The upper body of a ride-on scrubber holds dirty water, under suction, and carries the seat. Positions are x left and y rearward of the rear axle's middle, z above the floor, in mm.

- Volume: at least 125 L.
- Room: x ±405, y −590 to 370, top at z 950.
- Lower tank: top at z 496, falling to 400 between y 150 and 225. Its filler cap, 90 wide, at (338, −232), needs hand room.
- Batteries: a well open above and below, 444 × 450 at its foot, centred at y −295.
- Seat: hinges at x ±116, y −566 and buffers at x ±185, y −26, all at z 804; 2,000 N. Gas springs at y −235, z 765 on the well's sides.
- Fan: 38 port in the well's rear wall, x −112, z 690, with three M8 screws on a 170 circle round it.
- Battery tray: four M8 screws in the well's sides, at y −470 and −240, z 544, hold this tank to the machine.
- Key switch: in a 26 sleeve from the front into the well, x 0, z 772.
- Level probe: 12 hole in the top at (250, 100). Rear camera at x −142.5 and drain hose clip at x −270, both on the rear wall at z 860.
- Rear wall: 38 ports at x 0, z 880 (inlet) and x −142.5, z 448 (drain).
- Lid hinges: x ±170, y 24. Cleaning opening at least 350 × 150.
- Camera housings on shelves at z 912, outside x ±290.
- Suction: up to 18 kPa; 500 a year.

A hollow body nearly a metre long, with a well through its middle, suits rotomoulding at 500 a year. Polyethylene stands dirty water and detergent, and lets fittings be welded in.

Suction decides the walls. On the rear wall alone, 18 kPa × 0.79 m × 0.55 m is 7.8 kN inward. I make the wall 9 mm thick and sink four upright flutes into the rear, 50 mm wide and 36 mm deep. A 36 mm deep collar stiffens the edge of the hatch, which opens 376 × 156 mm. With a blocked hose and no relief, stress is estimated at 16 MPa, still to be tested. That is too near the 20 MPa or so at which the polyethylene yields, and detergent can crack it at a lasting stress well below that. So a spring-loaded vacuum relief valve is welded into a 38 port in the rear wall, at x 142.5, z 880, level with the inlet and above the water. It is bought to be fully open at 11 kPa and to pass 51 L/s there; the 560 W fan can't move more, as 560 / 11,000 = 0.051 m³/s. This holds the stress to 16 × 11 / 18 = 9.8 MPa, about half the yield stress. Whether detergent cracks the tank at that stress is part of the test.

The well's walls tie the seat platform to the floor and have 1.5° of draft; the outer skin has 0.7°. A niche in each flank gives hand room, on the left at the filler. Outside edges are rounded by about 13 mm, so that the powder fills them evenly.

The hatch is routed and the ports are drilled after moulding. The key switch's bore passes through both front walls, so a sleeve is welded into both to close the tank again. Blind bosses with brass threads are spin-welded in, so no screw opens a leak.

The part in CadQuery (millimetres):

```python
"""Recovery tank."""

import math
import cadquery as cq

INSERT = (8, 20, 24, 21)
SMALL_INSERT = (5, 14, 17, 15)
FLOOR_Z = 496
TAIL_Z = 400
TAIL_STEP = (150, 225)  # the lower tank's top, and this tank's underside with it, falls to the tail between these
UPPER_X, UPPER_FRONT, UPPER_BACK, UPPER_DRAFT, UPPER_WALL, UPPER_EDGE = 397, -582, 361, 0.7, 9, 13
SHOULDER_Z, PLATFORM_Z, PLATFORM_X, TOWER_Z, TOWER_Y, TOWER_X = 828, 804, 260, 950, -35, 290
WING_STEP_Z, WING_BACK = 912, 205
WELL_X, WELL_FRONT, WELL_BACK, WELL_DRAFT = 222, -520, -70, 1.5  # battery well
NICHE = [(-347, 440), (-347, 692, 12), (-215, 692, 12), (-35, 440)]
NICHE_X = 275
POCKET_X, POCKET_Y, POCKET_Z = (296, 360), (-455, -185), 760
GROOVE, GROOVE_D, GROOVE_DEPTH = ((-112, 828), (138, 496)), 20, 2.5  # styling line across each shoulder and down each flank
PANEL = [(185, 757), (218, 787)]  # half of the shallow panel under the seat
RIB_X, RIB_W, RIB_DEPTH, RIB_DRAFT = (75, 210), 50, 36, 8
HATCH, HATCH_Y, HATCH_R, COLLAR_DEPTH, COLLAR_DRAFT, HATCH_LEDGE = (400, 180), 192, 40, 36, 4, 12  # opening under the lid
PROBE_AT = (250, 100)
INLET_Z = 880
HINGE_GAP = 10  # between a hinge's two mounting faces
LID_FRONT = 32
WING_Y = 83  # housings of the side cameras
SENSOR_SCREW_X = 36
HOSE_D = 38
FAN_AT = (-112, 690)
FAN_PCD = 170
PORT_D = HOSE_D
KEY_SLEEVE = (26, 1.8, 50)  # diameter, wall, length; takes the key switch dry through the tank's double wall
SEAT_HINGE = (-566, PLATFORM_Z + HINGE_GAP / 2)
SEAT_HINGE_X = 116
STRUT_FOOT = (-235, 765)
LID_HINGE = (LID_FRONT - 8, TOWER_Z + HINGE_GAP / 2)
LID_HINGE_X = 170


def sin(angle):
    return math.sin(math.radians(angle))


def cos(angle):
    return math.cos(math.radians(angle))


def tan(angle):
    return math.tan(math.radians(angle))


UP = (0, 0, 1)
LEFT = (1, 0, 0)
RIGHT = (-1, 0, 0)
FORWARD = (0, -1, 0)
BACK = (0, 1, 0)
SIDES = (1, -1)


def facing(point, way, x_dir=UP):
    """A place whose z axis points that way."""
    return cq.Location(cq.Plane(cq.Vector(point), cq.Vector(x_dir), cq.Vector(way)))


def at(places, part):
    return [part.val().moved(place) for place in places]


def symmetric(half):
    return [*half, *((-u, *rest) for u, *rest in reversed(half) if u)]


def outline(corners, plane="XY", height=0, inset=0):
    """A closed wire through corners (u, v) or (u, v, radius), moved in all round by inset."""
    points = [cq.Vector(c[0], c[1]) for c in corners]
    hand = math.copysign(1, sum(a.cross(b).z for a, b in zip(points, points[1:] + points[:1])))
    ends = []
    for k, (point, corner) in enumerate(zip(points, corners)):
        a, b = (point - points[k - 1]).normalized(), (points[(k + 1) % len(points)] - point).normalized()
        turn = math.atan2(a.cross(b).z, a.dot(b))
        point = point + cq.Vector(-a.y - b.y, a.x + b.x) * (hand * inset / (1 + a.dot(b)))
        radius = max(corner[2] - inset * math.copysign(1, turn * hand), 0) if len(corner) > 2 else 0
        reach = radius * math.tan(abs(turn) / 2)
        ends.append((point - a * reach, point + b * reach, radius))
    wire = cq.Workplane(plane).workplane(offset=height).moveTo(ends[0][1].x, ends[0][1].y)
    for start, end, radius in ends[1:] + ends[:1]:
        wire = wire.lineTo(start.x, start.y)
        if radius:
            wire = wire.tangentArcPoint((end.x, end.y), relative=False)
    return wire.close()


def prism(corners, plane, start, end, inset=0):
    return outline(corners, plane, start, inset).extrude(end - start)


def tapered(*levels, plane="XY"):
    """A solid with straight flanks through levels (corners, height, inset)."""
    wires = [outline(corners, plane, height, inset).val() for corners, height, inset in levels]
    return cq.Workplane(obj=cq.Solid.makeLoft(wires, True))


def oblong(u0, u1, v0, v1, radius=0):
    return [(u, v, radius) if radius else (u, v) for u, v in ((u0, v0), (u1, v0), (u1, v1), (u0, v1))]


def group(solids):
    return cq.Workplane().newObject(solids)


def blend(part, tool, radius, trim=False):
    """Cuts or trims the part with the tool, and rounds the edges where the two meet."""
    met = part.intersect(tool) if trim else part.cut(tool)
    old = cq.Compound.makeCompound(part.edges().vals() + tool.edges().vals())
    box = cq.Compound.makeCompound(tool.vals()).BoundingBox()
    near = cq.selectors.BoxSelector(
        (box.xmin - 1, box.ymin - 1, box.zmin - 1), (box.xmax + 1, box.ymax + 1, box.zmax + 1)
    )

    def is_new(edge):
        return cq.Vertex.makeVertex(*edge.positionAt(0.5).toTuple()).distance(old) > 1e-3

    return met.edges(near).filter(is_new).fillet(radius).clean()


def rear_flute(x, inset):
    """Runs up the rear wall, sunk into it."""
    half = RIB_W / 2
    profile = symmetric([(half - RIB_DEPTH * tan(RIB_DRAFT), -RIB_DEPTH, 10), (half + 14 * tan(RIB_DRAFT), 14)])
    plane = cq.Plane(
        cq.Vector(x, UPPER_BACK - upper_skin(TAIL_Z), TAIL_Z),
        cq.Vector(LEFT),
        cq.Vector(0, -sin(UPPER_DRAFT), cos(UPPER_DRAFT)),
    )
    return prism(profile, plane, -80, 600, -inset)


def hatch_outline():
    return oblong(-HATCH[0] / 2, HATCH[0] / 2, HATCH_Y - HATCH[1] / 2, HATCH_Y + HATCH[1] / 2, HATCH_R)


def boss(size, above=0):
    """Its seat is the same, run on above the skin."""
    _, shank, head, length = size
    profile = [(0, above), (head / 2 + above, above), (shank / 2, (shank - head) / 2), (shank / 2, 1 - length), (shank / 2 - 1, -length), (0, -length)]
    return cq.Workplane("XZ").polyline(profile).close().revolve(360, (0, 0, 0), (0, 1, 0))


def recovery_tank_body(inset):
    edge = UPPER_EDGE - inset
    plan = symmetric([(UPPER_X, UPPER_FRONT, 45), (UPPER_X, UPPER_BACK, 103)])
    side_view = [(-700, FLOOR_Z), (TAIL_STEP[0] + 2, FLOOR_Z, 20), (TAIL_STEP[1] + 2, TAIL_Z + 1, 22), (500, TAIL_Z + 1), (500, TOWER_Z), (TOWER_Y, TOWER_Z, 20), (TOWER_Y - 4, SHOULDER_Z, 20), (-700, SHOULDER_Z)]
    well = oblong(-WELL_X, WELL_X, WELL_FRONT, WELL_BACK, 20)

    body = tapered((plan, TAIL_Z - 20, inset - 1), (plan, TOWER_Z + 20, inset + upper_skin(TOWER_Z + 20)))
    body = blend(body, prism(side_view, "YZ", -500, 500, inset), edge + 3, trim=True)

    trough = symmetric([(PLATFORM_X, -700), (PLATFORM_X, 2, 45)])
    seat = tapered((trough, PLATFORM_Z - inset, -inset), (trough, TOWER_Z + 20, -inset - 4))
    body = blend(body, seat.faces("<Z").edges().fillet(8 + inset), edge)
    body = blend(body, tapered((well, FLOOR_Z - 20, 20 * tan(WELL_DRAFT) - inset), (well, FLOOR_Z + 330, -330 * tan(WELL_DRAFT) - inset)), edge)

    for side in SIDES:
        niche = prism(NICHE, "YZ", side * (NICHE_X - inset), side * 450, -inset)
        body = blend(body, niche.faces("<X" if side > 0 else ">X").edges().fillet(8 + inset), edge)
        step = (
            cq.Workplane("XY", origin=(side * (500 + TOWER_X - inset) / 2, -100, WING_STEP_Z - inset))
            .box(500 - TOWER_X + inset, WING_BACK + inset + 100, 1100 - WING_STEP_Z + inset, centered=(True, False, False))
            .edges()
            .fillet(6 + inset)
        )
        body = blend(body, step, edge)

    body = blend(body, group([rear_flute(side * x, inset).val() for x in RIB_X for side in SIDES]), edge)

    hatch, flare = hatch_outline(), tan(COLLAR_DRAFT)
    collar = tapered((hatch, TOWER_Z - COLLAR_DEPTH - inset, (COLLAR_DEPTH + inset) * flare - inset), (hatch, TOWER_Z + 10, -10 * flare - inset))
    body = blend(body, collar.faces("<Z").edges().fillet(6 + inset), edge)

    outer = oblong(*POCKET_X, *POCKET_Y, 14)
    pocket = tapered((outer, POCKET_Z - inset, 3 - inset), (outer, SHOULDER_Z + 10, -inset))
    body = blend(body, pocket.faces("<Z").edges().fillet(8 + inset), edge)

    panel = symmetric(PANEL)
    body = body.cut(tapered((panel, -UPPER_FRONT - 7 - inset, 2 - inset / 4), (panel, -UPPER_FRONT + 2 - inset, -13 - inset / 4), plane="XZ"))

    for side in SIDES:
        (y0, z0), stand_off = GROOVE[0], GROOVE_D / 2 - GROOVE_DEPTH
        radius = GROOVE_D / 2 + inset
        start, end = [cq.Vector(side * (UPPER_X - upper_skin(z) + stand_off), y, z) for y, z in GROOVE]
        way = end - start
        body = body.cut(cq.Solid.makeCylinder(radius, way.Length + 20, start - way.normalized() * 10, way))
        body = body.cut(
            cq.Solid.makeCylinder(
                radius,
                UPPER_X - PLATFORM_X + 10,
                cq.Vector(side * (PLATFORM_X - 5), y0, z0 + stand_off),
                cq.Vector(side, 0, 0),
            )
        )
    return body


def holed(moulding, holes):
    """A moulding with the holes that are drilled afterwards: places on its skin, diameter, depth."""
    for places, diameter, depth in holes:
        drill = cq.Workplane("XY").workplane(offset=-depth).circle(diameter / 2).extrude(depth + 1)
        moulding = moulding.cut(group(at(places, drill)))
    return moulding


def well_wall(way, across, z):
    """A place on a wall of the battery well; its z axis points that way, into the well."""
    lean, normal = (z - FLOOR_Z) * tan(WELL_DRAFT), cq.Vector(way) * cos(WELL_DRAFT) + cq.Vector(UP) * sin(WELL_DRAFT)
    point = (-way[0] * (WELL_X + lean), across, z) if way[0] else (across, (WELL_FRONT if way[1] > 0 else WELL_BACK) - way[1] * lean, z)
    return facing(point, normal, BACK if way[0] else LEFT)


def upper_skin(z):
    """How far the recovery tank's draft has drawn its skin in at height z."""
    return (z - TAIL_Z + 20) * tan(UPPER_DRAFT) - 1


def rear_wall(x, z):
    return facing((x, UPPER_BACK - upper_skin(z), z), (0, cos(UPPER_DRAFT), sin(UPPER_DRAFT)), LEFT)


def pos(x, y, z=0):
    return cq.Location(cq.Vector(x, y, z))


TRAY_SIDES = [well_wall(way, y, FLOOR_Z + 48) for way in (LEFT, RIGHT) for y in (-470, -240)]
FAN = well_wall(FORWARD, *FAN_AT)
FAN_EARS = [pos(FAN_PCD / 2 * cos(angle), FAN_PCD / 2 * sin(angle)) for angle in (90, 210, 330)]
KEY_SWITCH = facing((0, UPPER_FRONT + 7, 772), FORWARD, LEFT)
LAND_X = sum(RIB_X) / 2  # between two flutes
SUCTION_PORT, DRAIN_PORT, DRAIN_CLIP, REAR_CAMERA = rear_wall(0, INLET_Z), rear_wall(-LAND_X, 448), rear_wall(-270, 860), rear_wall(-LAND_X, 860)
RELIEF_PORT = rear_wall(LAND_X, INLET_Z)  # the vacuum relief valve, above the water
LEVEL_PROBE = pos(*PROBE_AT, TOWER_Z)
SKIN_SENSORS = [LEVEL_PROBE, REAR_CAMERA]
SKIN_INSERTS = [place * pos(0, side * SENSOR_SCREW_X) for place in SKIN_SENSORS for side in SIDES]
SEAT_HINGES = [pos(side * SEAT_HINGE_X, *SEAT_HINGE) for side in SIDES]
LID_HINGES = [pos(side * LID_HINGE_X, *LID_HINGE) for side in SIDES]
SEAT_LEAF, LID_LEAF = (12, 14), (12, 24)


def leaf_inserts(hinges, leaf):
    return [hinge * pos(-side * leaf[0], leaf[1], -HINGE_GAP / 2) for hinge in hinges for side in SIDES]


FIXED_LEAF_INSERTS = leaf_inserts(SEAT_HINGES, SEAT_LEAF) + leaf_inserts(LID_HINGES, LID_LEAF)
STRUT_WALL_X, STRUT_SINK = WELL_X + (STRUT_FOOT[1] - 5 - FLOOR_Z) * tan(WELL_DRAFT), 0.5  # the bosses lie level in the drafted wall
STRUT_INSERTS = [facing((side * (STRUT_WALL_X + STRUT_SINK), *STRUT_FOOT), (-side, 0, 0)) for side in SIDES]
SEAT_BUFFERS = [pos(side * 185, -26, PLATFORM_Z) for side in SIDES]
WING_INSERTS = [facing((side * TOWER_X, WING_Y + y, WING_STEP_Z + 17.5), (side, 0, 0)) for side in SIDES for y in (68, -68)]
RECOVERY_INSERTS = TRAY_SIDES + [FAN * ear for ear in FAN_EARS] + STRUT_INSERTS
RECOVERY_SMALL_INSERTS = FIXED_LEAF_INSERTS + [DRAIN_CLIP] + SEAT_BUFFERS + WING_INSERTS + SKIN_INSERTS
HOLE_DEPTH = UPPER_WALL + 3
RECOVERY_TANK_HOLES = [([FAN, SUCTION_PORT, DRAIN_PORT, RELIEF_PORT], PORT_D, HOLE_DEPTH), ([LEVEL_PROBE], 12, HOLE_DEPTH), ([KEY_SWITCH], KEY_SLEEVE[0], KEY_SLEEVE[2] + 1)]

tank = (
    recovery_tank_body(0)
    .cut(recovery_tank_body(UPPER_WALL))
    .cut(prism(hatch_outline(), "XY", TOWER_Z - COLLAR_DEPTH - HOLE_DEPTH, TOWER_Z, HATCH_LEDGE))
    .cut(group(at(RECOVERY_INSERTS, boss(INSERT, 1)) + at(RECOVERY_SMALL_INSERTS, boss(SMALL_INSERT, 1))))
)

result = holed(tank, RECOVERY_TANK_HOLES)
```
